One half of a gearbox that is also the swinging arm of a robot's right wheel. Datum: the motor's face on its shaft; x toward the wheel's axis, z along the shaft, up is −y, mm.

- Motor: 24.4 can, boss 6.4, two M3 holes 2.5 deep at y ±8.5, for M3 × 4 screws. The can's far end is the pivot, from z −19.
- Gears, z 1.5 to 12.5: a pinion 7.3 across on the motor's shaft, z 1.5 to 4.5; 24.7 across on 2 mm pins at x 15 and 30; 29.6 across at x 48, on an 8 mm journal in an 11 × 6 bush, z −1.4 to 4.6. Tooth load 35 N.
- Lid at z 12.7, held by two 2.2 mm screws for plastics at x 22.5, y ±13.3.
- Tyre: radius 33 about x 48, from z −0.8 inward, hollow inside 53 diameter to z −2.4.
- A spring pulls 9 N at (−6.5, −22.6), z 7.7.
- After a 21° drop the arm presses a plunger 22 above the pivot, z −12 to −10.5, and is stopped by the wheel housing's edge 19 above the pivot.
- Grease inside, grit outside; 60,000 a year.

Gears rub on the case's bosses and a spring pulls on it for years, so it is moulded in acetal, which slides well and creeps little.

The outline is a band round two circles, 14.5 mm radius at the motor and 17 at the wheel. With walls of 1.8 mm at the floor, which their draft thins to 1.4 at the rim, that leaves about 0.5 mm round the large gear. The floor is 1.5 mm, but 2 mm under the motor's screws: an M3 × 4 through 1.5 mm would touch the bottom of a 2.5 mm hole.

The motor's pinion would rub on a plain floor: it starts at z 1.5, level with the floor's inner face, and at 7.3 mm across it overlaps the 6.5 mm hole by 0.4 mm all round. So the hole has a recess 8 mm across and 0.3 deep on the gears' side, which leaves 1.2 mm of floor under the pinion's rim.

The pins press into bosses, and the bush stops against a lip. A sleeve 28.4 mm across surrounds the can; it passes the tyre with 48 − 33 − 14.2 = 0.8 mm. Its draft opens the bore from 24.6 mm at the motor's face to 25.2 at the end, so it touches the can only after about 1.3° of tilt; until then the two screws alone hold the can.

A 4 mm fin rises past the motor. On one side it carries a 3.8 mm peg for the spring: 9 N on 3.3 mm is 5.5 MPa. On the other it reaches z −12.8 and so covers the plunger. Two small ribs cross the case's underside.

The part in build123d (millimetres):

```python
"""Right arm case."""

import math
from functools import cache
from build123d import *

SIDES = (1, -1)  # left, right
DRAFT, SHORT_DRAFT = 0.5, 1  # degrees, on deep moulded walls and on short round ones
THIN = 1.5
SMALL_ROUND = 0.8
SMALL = dict(d=2.2, head=4.2, high=1.8, pilot=1.75, clear=2.4, boss=5)
FINE = 0.5
COARSE = 0.6
PINION_N = 12
WHEEL_N = 48
PLANE_B = (4.7, 7.7)
CASE_RIM = 12.7
FINE_STEP = FINE * (PINION_N + WHEEL_N) / 2
COARSE_STEP = COARSE * (PINION_N + WHEEL_N) / 2
PIN_D = 2
PIN_L = 14
PIN_Z = 0.6
PIN_BOSS = 4.4
FIRST_BOSS = 3.2
TIGHT = 0.06
LEAD_IN = 0.3
SHAFT_D = 8
BUSH_D = 11
BUSH_L = 6
BUSH_LIP = 0.8
WHEEL_CAN = dict(d=24.4, length=30.8, boss=6.4, high=1.3, shaft=2, screws=8.5, thread=3, deep=2.5, seat=2)  # size 370; M3 x 4 goes 2 in
CAN_D = WHEEL_CAN["d"]
PINION_ROOM = (8, 0.3)  # diameter and depth of the recess that keeps the motor's pinion off the floor
ARM_X = 109.3
ARM_L = 2 * FINE_STEP + COARSE_STEP
ARM_TILT = 6
ARM_NOSE = 14.5
ARM_TAIL = 17
ARM_SCREWS = [(22.5, 13.3), (22.5, -13.3)]
ARM_PINS, ARM_RIBS = [(FINE_STEP, 0), (2 * FINE_STEP, 0)], (35, 39.5)
FIN_LEAN, FIN_L, FIN_T, HOOK_D = 10, 23.5, 4, 3.8  # the spring's lever
WELL_X = (90.2, 110.2, 126)


def sin(degrees):
    return math.sin(math.radians(degrees))


def cos(degrees):
    return math.cos(math.radians(degrees))


def outline(*corners):
    """A polygon; a third number rounds that corner."""
    with BuildSketch() as sketch:
        with BuildLine():
            Polyline(*[c[:2] for c in corners], close=True)
        make_face()
        for corner in corners:
            if len(corner) > 2:
                fillet(sketch.vertices().sort_by_distance((*corner[:2], 0))[0], corner[2])
    return sketch.sketch


def rect(x0, x1, y0, y1, radius=0):
    with BuildSketch() as sketch:
        with Locations(((x0 + x1) / 2, (y0 + y1) / 2)):
            RectangleRounded(abs(x1 - x0), abs(y1 - y0), radius) if radius else Rectangle(abs(x1 - x0), abs(y1 - y0))
    return sketch.sketch


def oblong(at, width, length, radius=0):
    return rect(at[0] - width / 2, at[0] + width / 2, at[1] - length / 2, at[1] + length / 2, radius)


def discs(diameter, *places):
    with BuildSketch() as sketch:
        with Locations(*[p[:2] for p in places or [(0, 0)]]):
            Circle(diameter / 2)
    return sketch.sketch


def hull(*circles):
    """The outline that a band takes round circles (x, y, radius)."""
    runs = {}
    for a in circles:
        for b in circles:
            span = math.dist(a[:2], b[:2])
            if span > abs(a[2] - b[2]):
                way = math.degrees(math.atan2(b[1] - a[1], b[0] - a[0]) - math.acos((a[2] - b[2]) / span))
                reach = [c[0] * cos(way) + c[1] * sin(way) + c[2] for c in (a, *circles)]
                if max(reach) < reach[0] + 1e-6:
                    runs.setdefault(round(way, 4) % 360, []).append((span, way % 360, a, b))
    runs = [max(runs[way])[1:] for way in sorted(runs)]
    on = lambda c, way: (c[0] + c[2] * cos(way), c[1] + c[2] * sin(way))
    with BuildSketch() as sketch:
        with BuildLine():
            for (way, a, b), (following, _, _) in zip(runs, runs[1:] + runs[:1]):
                Line(on(a, way), on(b, way))
                ThreePointArc(on(b, way), on(b, way + (following - way) % 360 / 2), on(b, following))
        make_face()
    return sketch.sketch


def pad(sketch, z0, z1, draft=DRAFT, plane=Plane.XY):
    """A drafted extrusion: the sketch lies at z0 and narrows on its way to z1 (a negative draft widens it)."""
    solids = []
    for face in sketch.faces():
        solid = Solid.extrude(face.moved(Location((0, 0, z0))), (0, 0, z1 - z0))
        if draft:
            walls = [f for f in solid.faces() if abs(f.normal_at().Z) < 0.01]
            solid = solid.draft(walls, Plane(origin=(0, 0, z0), z_dir=(0, 0, z1 - z0)), draft)
        solids.append(solid.moved(plane.location))
    return Part(solids)


def post(diameter, root, tip, *places):
    """Round bosses or pins with draft, of this diameter at their tips."""
    return pad(discs(diameter, *places), tip, root, -DRAFT if abs(tip - root) > 12 else -SHORT_DRAFT)


def bore(diameter, z0, z1, *places):
    return pad(discs(diameter, *places), z0, z1, 0)


def pilot(screw, mouth, end, *places):
    """Cored holes for thread-forming screws."""
    return pad(discs(screw["pilot"], *places), mouth, end)


def lead_in(diameter, mouth, way, *places):
    """The chamfer at the mouth of a hole that runs on this way (1 or -1) from it."""
    return Part([turned((0, mouth), (diameter / 2 + LEAD_IN, mouth), (diameter / 2 - LEAD_IN, mouth + 2 * way * LEAD_IN), (0, mouth + 2 * way * LEAD_IN), at=at[:2]).solid() for at in places or [(0, 0)]])


def turned(*corners, at=(0, 0), arc=360):
    """A profile (radius, z) revolved about an upright; a part of a turn is centred on -y."""
    solid = Solid.revolve(outline(*corners).face().moved(Plane.XZ.location), arc, Axis.Z)
    return Part([solid.moved(Location((*at, 0), (0, 0, -90 - arc / 2)))])


def join(*features):
    add([solid for feature in features for solid in feature.solids()])


def cut(*features):
    add([solid for feature in features for solid in feature.solids()], mode=Mode.SUBTRACT)


def corners(shape):
    """Its edges, each with the sine of the angle by which the skin turns there: negative in an inside corner."""
    sides = {}
    for face in shape.faces():
        for edge in face.edges():
            sides.setdefault(edge, []).append((face.normal_at(edge @ 0.5), edge % 0.5))
    return [(edge, at[0][0].cross(at[-1][0]).dot(at[0][1])) for edge, at in sides.items()]


def blend(builder, radius, chosen=lambda middle: True):
    """Rounds the sharp inside corners of what is built so far; they are chosen by their middles."""
    fillet([edge for edge, turn in corners(builder.part) if turn < -0.5 and chosen(edge @ 0.5)], radius)


BUSH_Z = (-1.4, BUSH_L - 1.4)


def bush_seat(shaft, lip, mouth, at=(0, 0)):
    """A plain bore, 0.08 tight on a sintered bush, which is led in at the mouth and pressed home against the lip."""
    diameter, way = shaft + BUSH_D - SHAFT_D - 0.08, math.copysign(1, lip - mouth)
    return [bore(diameter, mouth - way, lip, at), lead_in(diameter, mouth, way, at), bore(shaft + 0.6, lip, lip + 2 * way, at)]


def pin_seats(places, diameter=PIN_D, length=PIN_L, start=PIN_Z):
    """Tight on the gears' pins, with a shoulder and a vent at each end."""
    return [bore(diameter - TIGHT, start, start + length, *places), bore(diameter - 0.8, start - 2, start + length + 2, *places)]


def pin_bosses(places):
    """What carries a train's pins in its case, and the seats in it."""
    tops = FIRST_BOSS, PLANE_B[0] - 0.1, PLANE_B[0]
    return [post(PIN_BOSS, THIN, top, at) for at, top in zip(places, tops)], pin_seats(places) + [lead_in(PIN_D - TIGHT, top, -1, at) for at, top in zip(places, tops)]


def can_screws(can, at=(0, 0)):
    return [(at[0], at[1] + s * can["screws"]) for s in SIDES]


def motor_holes(can, at=(0, 0)):
    return [bore(can["boss"] + 0.1, -1, can["seat"] + 1, at), lead_in(can["boss"] + 0.1, 0, 1, at), bore(can["thread"] + 0.3, -1, can["seat"] + 1, *can_screws(can, at))]


def arm_plan(inset=0):
    return hull((0, 0, ARM_NOSE - inset), (ARM_L, 0, ARM_TAIL - inset))


FIN_TURN = ARM_TILT + FIN_LEAN
HOOK_AT = (-FIN_L * sin(FIN_TURN), FIN_L * cos(FIN_TURN))
SLEEVE_END, FIN_X = WELL_X[0] + 0.7 - ARM_X, (-12.8, -1.3, 4.4)


@cache
def make_arm_case(side):
    """The gearcase is the suspension arm: it swings about its motor, whose can runs in a saddle.

    It is drawn as the left arm, with up at +y; the right one is its mirror image, with up at -y.
    """
    fin = lambda length: Rot(0, 0, FIN_TURN) * rect(-FIN_T / 2, FIN_T / 2, ARM_NOSE - 1.3, length, 0.5)
    bosses, seats = pin_bosses(ARM_PINS)
    axle, bush_top = (ARM_L, 0), BUSH_Z[1] - 0.4
    with BuildPart() as case:
        join(pad(arm_plan(), 0, THIN, 0), pad(arm_plan() - arm_plan(1.8), THIN, CASE_RIM, SHORT_DRAFT),
             *bosses, post(BUSH_D + 3, 0, BUSH_Z[0] - BUSH_LIP, axle), post(BUSH_D + 3, THIN, bush_top, axle))
        blend(case, SMALL_ROUND)
        join(pad(discs(CAN_D + 4) - discs(CAN_D + 0.2), 0, SLEEVE_END, SHORT_DRAFT), post(4.6, THIN, CASE_RIM, *ARM_SCREWS), bore(5.8, THIN, WHEEL_CAN["seat"], *can_screws(WHEEL_CAN)))
        join(*[pad(oblong((x, -ARM_NOSE - (ARM_TAIL - ARM_NOSE) * x / ARM_L), 1.2, 1.2), 0, CASE_RIM) for x in ARM_RIBS])  # two ribs across its underside
        join(pad(fin(FIN_L + 2), 0, FIN_X[1], 0), pad(fin(FIN_L), FIN_X[1], FIN_X[0]), pad(fin(FIN_L + 2), 0, FIN_X[2]), pad(discs(HOOK_D, HOOK_AT), FIN_X[2], FIN_X[2] + 5.5))
        cut(*motor_holes(WHEEL_CAN), bore(PINION_ROOM[0], THIN - PINION_ROOM[1], THIN + 1), *seats, *bush_seat(SHAFT_D, BUSH_Z[0], bush_top, axle), pilot(SMALL, CASE_RIM, 5, *ARM_SCREWS))
        if side < 0:
            mirror(about=Plane.XZ, mode=Mode.REPLACE)
    return case.part


result = make_arm_case(-1)
```
